This is the lower arm of a 180 kg palletizing robot for dusty halls, 300 a year; measure x from the shoulder axis up the arm, y forward, and z outward from the robot's middle. Reducer outputs of 253 mm diameter, each with twelve M16 threads on 200 mm, end at z = 133 on x = 0 and x = 1,200 and peak at 12,250 N m; outside the elbow a stub shaft with a 140 mm flange and eight M10 screws on 112 mm sits at z = 178, and the hub of the levelling crank on it begins at z = 200. A balancer pulls up to 28 kN through a 48 mm wide eye on a 35 mm pin at x = 20, y = -255, z = 230, stop cups with one M8 each stand at z = 103 (facing both ways from y = ±30 at x = 201 and 245, and forward from y = -17 at x = 985), and two clamps hold a conduit outside. For zeroing, a 10 mm pin joins the arm to the shoulder's housing at x = 118, y = -170, and another joins it to the upper arm at x = 1,077, y = 142; a 10 mm dowel on the screw circle clocks the arm on each reducer output, and the shoulder reducer's spent grease leaves through the arm.

Two peaks of 12,250 N m and a sideways offset call for a closed box, so I cast it hollow in ductile iron with 10 mm walls, about 250 mm deep at its waist and 190 mm wide. The core hangs by two 70 mm holes on the inner side and two slots under the conduit clamps.

At the elbow the box steps down to a 50 mm plate, which leaves the crank its room. At the shoulder a ribbed recess lets a wrench reach the reducer's screws from outside. Twelve M16 at about 110 kN hold by friction: 12 x 110 x 0.15 x 0.1 m = 19.8 kN m, well over the peak.

The balancer's eye sits in a 54 mm fork with 3 mm free on each side, and shims between its bearings and the fork centre it. The stop cups stand on cast lugs, and a 16 mm rib crosses the hollow under the shoulder's lug to back it. Both reducer seats are bored from one side.

The part in FreeCAD (millimetres):

```python
"""Lower arm."""

import math
import FreeCAD as App
import Part
from FreeCAD import Vector

LOWER_LENGTH = 1200
REAR_PLANE = 230
DRAFT, STOCK, LEAD_IN = 1.5, 4, 0.8
PITCH = {3: 0.5, 4: 0.7, 5: 0.8, 6: 1, 8: 1.25, 10: 1.5, 12: 1.75, 16: 2, 20: 2.5, 24: 3}
CLEAR = {3: 3.4, 4: 4.5, 5: 5.5, 6: 6.6, 8: 9, 10: 11, 12: 13.5, 16: 17.5}
SINK = {5: 10, 6: 11, 8: 15, 10: 18, 12: 20, 16: 26}
SIDES = {"+Y": (0, 1, 0), "-Y": (0, -1, 0), "+Z": (0, 0, 1), "-Z": (0, 0, -1)}
GROOVE = 2.35


class Hub(tuple):
    """(x, y, r): an outline wraps round it."""


class Bore:
    """steps: (diameter, depth); face: the diameter that is faced."""

    def __init__(self, side, at, steps, face=0):
        self.side, self.at, self.steps, self.face = side, at, steps, face


class Holes:
    """kind: drill, tap or ream; sink: (diameter, height) over the spot; cone: a countersink's diameter."""

    def __init__(self, side, spots, d, depth, kind="drill", sink=None, pitch=0, cone=0):
        self.side, self.spots, self.d, self.depth = side, spots, d, depth
        self.kind, self.sink, self.pitch, self.cone = kind, sink, pitch, cone


class Pad:
    """A faced pad: two corners of the stock that comes off."""

    def __init__(self, low, high):
        self.low, self.high = Vector(*low), Vector(*high)


CARRIER, CARRIER_CIRCLE, CARRIER_SCREWS, SEAL = 253, 200, 12, 150  # the arm reducer's
GALLERY = 2  # a recess under each carrier gathers the spent grease for its outlet
ROLLER_BEARING = (35, 55, 20)
OUTPUT_FACE = 133
LOWER_FAR, LOWER_PLATE, LOWER_NEAR, LOWER_PARTING, LOWER_WALL = 125, 175, 315, 150, 10
ROD_PIN = (20, -255)
LOWER_SIDE = [Hub((0, 0, 153)), (-134, -138, 30), (-88, -180, 90), (-40, -232, 60), Hub((*ROD_PIN, 51)), (150, -182, 330), (480, -102, 1200), (900, -126, 1500), Hub((LOWER_LENGTH, 0, 160)), (560, 143, 3000)]
LOWER_STEP = [(790, -135, 30), (790, -260, 30), (1420, -260, 30), (1420, 220, 30), (1044, 220, 30), (1044, -16, 16), (925, -86, 400)]  # clears the crank
LOWER_ROOM = [(-124, -130, 16), (-68, -183, 16), (100, -183, 200), (480, -91, 1200), (800, -109, 200), (920, -73, 300), (1031, -8, 25), (1031, 141, 25), (560, 131, 3000), (64, 139, 14), (143, 59, 130), (143, -59, 130), (59, -143, 130), (-59, -143, 100), (-128, -74, 14)]
LUG_RIB, LUG_RIB_T = [(-200, LOWER_FAR), (170, LOWER_FAR), (170, 160), (50, 196, 60), (-50, 196, 60), (-200, 160)], 16  # it crosses the hollow under the shoulder's stop lug
RECESS_R, RECESS_BOSS, RECESS_TOP, FORK_HALF = 132, 56, 200, 27
CORE_HOLES, CORE_HOLE_D = [(380, 15), (845, 15)], 70
LOWER_CLAMPS, LOWER_CLAMP_TURNS = [(254, 8), (816, 27)], (0, 10)
TOP_PRINT = (20, 44)  # the core's upper prints leave a slot under each conduit clamp
CUP_LENGTH = 54
BUFFER_T = 6
CUP_Z = 103
LUG_END = 86
STOP_R, STOP_FACE, LUG_T = 215, 43, 60  # the elbow's single cups, for 2.3 kJ at most: radius, and the buffer's face off the radial line; each cup's lug
SHOULDER_CUPS, SHOULDER_FACE = (201, 245), LUG_T / 2 + CUP_LENGTH + BUFFER_T  # a pair takes the shoulder's 4.6 kJ going forward, and a pair its 2.1 kJ going back
ELBOW_LUG_Y = STOP_FACE - SHOULDER_FACE
# a lug: its middle, and the cups' places along X on each of its faces
SHOULDER_LUG = (0, {"-Y": SHOULDER_CUPS, "+Y": SHOULDER_CUPS})
ELBOW_LUG = (ELBOW_LUG_Y, {"+Y": [LOWER_LENGTH - STOP_R]})
ZERO_PIN = 10
ZERO_SHOULDER = (118, -170)
ZERO_ELBOW = (-123, 142)
STUB_FACE, STUB_FLANGE, STUB_CIRCLE = 178, 140, 112
PIN_FLANGE = 70
PIN_CIRCLE = 53
CLAMP_EARS = 34


def swing(vector, angle):
    """A vector turned about Z."""
    return App.Rotation(Vector(0, 0, 1), angle).multVec(vector)


def outline(corners, grow=0.0):
    """A wire through corners (x, y, radius) and round hubs, anticlockwise, grown all round."""
    count = len(corners)
    spots = [Vector(c[0], c[1], 0) for c in corners]
    wraps = [c[2] if isinstance(c, Hub) else 0 for c in corners]
    normals = []
    for k in range(count):
        step = spots[(k + 1) % count] - spots[k]
        lean = math.degrees(math.asin((wraps[(k + 1) % count] - wraps[k]) / step.Length))
        normals.append(swing(step * (1 / step.Length), -90 - lean))
    arcs = []
    for k, corner in enumerate(corners):
        before, after = normals[k - 1], normals[k]
        turn = math.degrees(math.atan2(before.cross(after).z, before.dot(after)))
        if isinstance(corner, Hub):
            centre, radius, turn = spots[k], corner[2], turn % 360
        else:
            radius = math.copysign(corner[2] if len(corner) > 2 else 0, turn)
            centre = spots[k] - (before + after) * (radius / (1 + before.dot(after)))
        arcs.append([centre + swing(before, turn * part) * (radius + grow) for part in (0, 0.5, 1)])
    edges = []
    for arc, following in zip(arcs, arcs[1:] + arcs[:1]):
        if (arc[2] - arc[0]).Length > 1e-6:
            edges.append(Part.Arc(*arc).toShape())
        edges.append(Part.LineSegment(arc[2], following[0]).toShape())
    return Part.Wire(edges)


def oblong(x, y, wide, high, radius):
    """The corners of a rounded rectangle about (x, y)."""
    return [(x + a * wide / 2, y + b * high / 2, radius) for a, b in ((-1, -1), (1, -1), (1, 1), (-1, 1))]


def slab(corners, low, high, parting, edge=0, grow=0.0):
    """An outline cast from low to high: widest toward the parting, drafted from it, its edges rounded."""
    widest = min(max(parting, low), high)
    wires = [outline(corners, grow - abs(z - widest) * math.tan(math.radians(DRAFT))).translated(Vector(0, 0, z)) for z in sorted({low, widest, high})]
    part = Part.makeLoft(wires, True, True)
    if edge:
        part = part.makeFillet(edge, [e for z in (low, high) if z != widest for e in edges_at(part, z)])
    return part


def edges_at(part, z):
    return [e for e in part.Edges if all(abs(e.valueAt(e.FirstParameter + t * (e.LastParameter - e.FirstParameter)).z - z) < 1e-4 for t in (0, 0.4, 1))]


def on_skin(edge, solid):
    """Whether an edge's middle lies on the surface of a solid."""
    middle = edge.valueAt((edge.FirstParameter + edge.LastParameter) / 2)
    return solid.Shells[0].distToShape(Part.Vertex(middle))[0] < 1e-3


def turned(section):
    """A body of revolution about Z from its half section (r, z, corner radius)."""
    face = Part.Face(outline(section)).rotated(Vector(0, 0, 0), Vector(1, 0, 0), 90)
    return face.revolve(Vector(0, 0, 0), Vector(0, 0, 1), 360)


def boss(radius, foot, top, edge=2):
    """A drafted round boss along Z."""
    return turned([(0, foot), (radius + abs(top - foot) * math.tan(math.radians(DRAFT)), foot), (radius, top, edge), (0, top)])


def prism(corners, low, high):
    """An outline (y, z, radius), extruded from low to high along X."""
    solid = Part.Face(outline(corners)).extrude(Vector(0, 0, high - low))
    turn = App.Rotation(Vector(0, 1, 0), Vector(0, 0, 1), Vector(1, 0, 0), "ZXY")
    return solid.transformed(App.Placement(Vector(low, 0, 0), turn).toMatrix())


def facing(side, at):
    """The place of a face at a point, its Z toward that side."""
    x, z = Vector(1, 0, 0), Vector(*SIDES[side])
    return App.Placement(Vector(*at), App.Rotation(x, z.cross(x), z, "ZXY"))


def circle_of(at, diameter, count, start=0.0):
    """The points of a bolt circle."""
    return [Vector(*at) + swing(Vector(diameter / 2, 0, 0), start + 360 * k / count) for k in range(count)]


def clamp_ears(at, turn):
    return circle_of(at, 2 * CLAMP_EARS, 2, 90 + turn)


def has_lead_in(bore, d):
    """A step is chamfered unless it lies behind a narrow shoulder."""
    return not any(0 < wider - d < 13 for wider, _ in bore.steps)


def bore_section(bore):
    """Half section of a stepped bore below its face."""
    section, top = [(0, 3 * STOCK)], 0
    if bore.face:
        section += [(bore.face / 2, 3 * STOCK), (bore.face / 2, 0)]
    else:
        section += [(bore.steps[0][0] / 2 + LEAD_IN, 3 * STOCK)]
    for d, depth in bore.steps:
        section += [(d / 2 + LEAD_IN, -top), (d / 2, -top - LEAD_IN)] if has_lead_in(bore, d) else [(d / 2, -top)]
        section.append((d / 2, -depth))
        top = depth
    return section + [(0, -top)]


def hole_section(holes):
    """Half section of a hole: its counterbore, its thread at the major diameter, the tap drill and its point."""
    r, depth = holes.d / 2, holes.depth
    section = [(0, holes.sink[1]), (holes.sink[0] / 2, holes.sink[1]), (holes.sink[0] / 2, 0), (r, 0)] if holes.sink else [(0, 1), (r, 1)]
    if holes.cone:
        section = [(0, 1), (holes.cone / 2, 1), (holes.cone / 2, 0), (r, r - holes.cone / 2)]
    if holes.kind == "tap":
        pitch = holes.pitch or PITCH[holes.d]
        section += [(r, -depth), (r - pitch / 2, -depth)]
        r, depth = r - pitch / 2, depth + 3 * pitch
    return section + [(r, -depth), (0, -depth - r * math.tan(math.radians(20)) * (holes.d <= 25))]


def machined(feature):
    """What the machining of a faced pad, a bore or a set of holes takes away."""
    if isinstance(feature, Pad):
        size = feature.high - feature.low
        return [Part.makeBox(size.x, size.y, size.z, feature.low)]
    if isinstance(feature, Bore):
        return [turned(bore_section(feature)).transformed(facing(feature.side, feature.at).toMatrix())]
    hole = turned(hole_section(feature))
    return [hole.transformed(facing(feature.side, spot).toMatrix()) for spot in feature.spots]


def machine(part, features):
    """Cuts the features from the part: pads, then bores, then holes."""
    for kind in (Pad, Bore, Holes):
        part = part.cut([solid for feature in features.values() if isinstance(feature, kind) for solid in machined(feature)])
    return part


def flat_pad(x, y, z, wide, high):
    """A pad that is faced from +Z down to z."""
    return Pad((x - wide / 2, y - high / 2, z), (x + wide / 2, y + high / 2, z + STOCK + 1))


def carrier_dowel(place):
    """The diamond pin that clocks a link on a carrier, midway between two screws."""
    return place.multVec(swing(Vector(CARRIER_CIRCLE / 2, 0, 0), 15 + 180 / CARRIER_SCREWS))


def lug_plan(lug, margin, stock=0):
    """The corners of a lug that carries crush cups."""
    y, cups = lug
    first, last = cups["+Y"][0], cups["+Y"][-1]
    low, high = (y + way * (LUG_T / 2 + stock * (side in cups)) for way, side in ((-1, "-Y"), (1, "+Y")))
    return oblong((first + last) / 2, (low + high) / 2, last - first + 2 * margin, high - low, 4)


def lug_threads(lug):
    y, cups = lug
    return {f"cup screws {places[0]} {side}": Holes(side, [(x, y + SIDES[side][1] * LUG_T / 2, CUP_Z) for x in places], 8, 18, "tap") for side, places in cups.items()}


def lug_faces(lug):
    """The cups' seats, milled with the cutter's side."""
    y, cups = lug
    spans = {side: sorted(y + SIDES[side][1] * (LUG_T / 2 + off) for off in (0, 16)) for side in cups}
    first, last = cups["+Y"][0], cups["+Y"][-1]
    return {f"cup seat {first} {side}": Pad((first - 34, low, LUG_END - 1), (last + 34, high, LOWER_FAR - 3)) for side, (low, high) in spans.items()}


def lower_arm_room():
    part = slab(LOWER_ROOM, LOWER_FAR + LOWER_WALL, LOWER_NEAR - LOWER_WALL, LOWER_PARTING, 8)
    part = part.fuse([slab(oblong(x, y, *TOP_PRINT, 9), LOWER_NEAR - 20, LOWER_NEAR + 25, 0) for x, y in LOWER_CLAMPS]).removeSplitter()
    part = part.cut([slab(lug_plan(lug, 22), LOWER_FAR, LOWER_FAR + 22, 0, grow=24) for lug in (SHOULDER_LUG, ELBOW_LUG)])  # roots of the stop lugs
    part = part.cut(prism(LUG_RIB, SHOULDER_CUPS[1] - LUG_RIB_T / 2, SHOULDER_CUPS[1] + LUG_RIB_T / 2))
    return part.cut(boss(14, LOWER_FAR, LOWER_FAR + 24).translated(Vector(*ZERO_SHOULDER, 0)))


def lower_arm_casting():
    pad = LOWER_FAR - 2 - STOCK
    body = slab(LOWER_SIDE, LOWER_FAR, LOWER_NEAR, LOWER_PARTING)
    body = body.makeFillet(10, edges_at(body, LOWER_FAR))
    step = slab(LOWER_STEP, LOWER_PLATE, LOWER_NEAR + 1, LOWER_NEAR + 1, 14)
    part = body.cut(step)
    # the edges where the step breaks out of the body, and those round the top
    rims = [e for e in part.Edges if e.CenterOfMass.z < LOWER_NEAR - 1 and on_skin(e, body) and on_skin(e, step)]
    part = part.makeFillet(8, rims + edges_at(part, LOWER_NEAR))
    part = part.cut(boss(RECESS_R - 4, LOWER_NEAR + 1, LOWER_PLATE, 10))
    part = part.fuse(boss(RECESS_BOSS, LOWER_PLATE - 5, RECESS_TOP + STOCK))
    rib = slab(oblong(92, 0, 90, 14, 5), LOWER_PLATE - 5, RECESS_TOP - 2, 0, 3)
    part = part.fuse([rib.rotated(Vector(0, 0, 0), Vector(0, 0, 1), angle) for angle in (60, 180, 300)])
    part = part.cut(prism(oblong(-295, REAR_PLANE, 200, 2 * FORK_HALF, 8), -200, 200))
    part = part.cut(slab(oblong(0, -295, 400, 200, 8), LOWER_FAR - 1, LOWER_PARTING - 1, 0, 6))
    part = part.fuse(boss(STUB_FLANGE / 2 + 3, LOWER_PLATE - 5, STUB_FACE + STOCK).translated(Vector(LOWER_LENGTH, 0, 0)))
    part = part.fuse([boss(139, LOWER_FAR + 5, pad).translated(Vector(x, 0, 0)) for x in (0, LOWER_LENGTH)])
    part = part.fuse([slab(lug_plan(lug, 22, STOCK), LUG_END, LOWER_FAR + 5, LOWER_PARTING) for lug in (SHOULDER_LUG, ELBOW_LUG)])
    part = part.fuse([slab(oblong(x, y, 40, 104, 18), LOWER_NEAR - 5, LOWER_NEAR + 3 + STOCK, 0) for x, y in LOWER_CLAMPS])
    return part.cut(lower_arm_room()).removeSplitter()


def lower_arm_features():
    face, ends = LOWER_FAR - 2, {"shoulder": 0, "elbow": LOWER_LENGTH}
    return {
        **{f"{name} seat": Bore("-Z", (x, 0, face), [(CARRIER, OUTPUT_FACE - face), (SEAL - 10, OUTPUT_FACE - face + GALLERY), (50, 57)], 284) for name, x in ends.items()},
        "carrier dowels": Holes("-Z", [carrier_dowel(facing("-Z", (x, 0, OUTPUT_FACE))) for x in ends.values()], 10, 14, "ream"),
        "shoulder mastering hole": Holes("-Z", [(*ZERO_SHOULDER, LOWER_FAR)], ZERO_PIN, 16, "ream"),
        "elbow mastering hole": Holes("-Z", [(LOWER_LENGTH + ZERO_ELBOW[0], ZERO_ELBOW[1], LOWER_FAR)], ZERO_PIN, LOWER_PLATE - LOWER_FAR + 3, "ream"),
        "grease outlet": Holes("+Z", [(-48, 0, RECESS_TOP)], 10, 12, "tap", pitch=1),
        "grease way": Holes("-Z", [(-48, 0, OUTPUT_FACE)], 8, 56),
        **{f"{name} screws": Holes("+Z", circle_of((x, 0, OUTPUT_FACE + 25), CARRIER_CIRCLE, CARRIER_SCREWS, 15), CLEAR[16], 30, sink=(SINK[16], 19)) for name, x in ends.items()},
        **{f"core hole {x}": Bore("-Z", (x, y, LOWER_FAR), [(CORE_HOLE_D, LOWER_WALL + 2)]) for x, y in CORE_HOLES},
        **lug_faces(SHOULDER_LUG),
        **lug_faces(ELBOW_LUG),
        "plug seat": Bore("+Z", (0, 0, RECESS_TOP), [(72, 22)], 2 * RECESS_BOSS + 4),
        "stub seat": Bore("+Z", (LOWER_LENGTH, 0, STUB_FACE), [(80, GROOVE), (72, 8)], STUB_FLANGE + 10),
        "stub screws": Holes("+Z", circle_of((LOWER_LENGTH, 0, STUB_FACE), STUB_CIRCLE, 8, 22.5), 10, 21, "tap"),
        "pin seat": Bore("+Z", (*ROD_PIN, LOWER_NEAR), [(PIN_FLANGE + 1, 10)]),
        "pin bore": Holes("+Z", [(*ROD_PIN, LOWER_NEAR - 10)], ROLLER_BEARING[0], 134, "ream", cone=ROLLER_BEARING[0] + 2 * LEAD_IN),
        "pin screws": Holes("+Z", circle_of((*ROD_PIN, LOWER_NEAR - 10), PIN_CIRCLE, 4), 6, 14, "tap"),
        **{f"clamp pad {x}": flat_pad(x, y, LOWER_NEAR + 3, 44, 108) for x, y in LOWER_CLAMPS},
        "clamp screws": Holes("+Z", [ear for at, turn in zip(LOWER_CLAMPS, LOWER_CLAMP_TURNS) for ear in clamp_ears((*at, LOWER_NEAR + 3), turn)], 6, 18, "tap"),
    }


def lower_arm_threads():
    return {**lug_threads(SHOULDER_LUG), **lug_threads(ELBOW_LUG)}


result = machine(lower_arm_casting(), {**lower_arm_features(), **lower_arm_threads()})
Part.show(result)
```
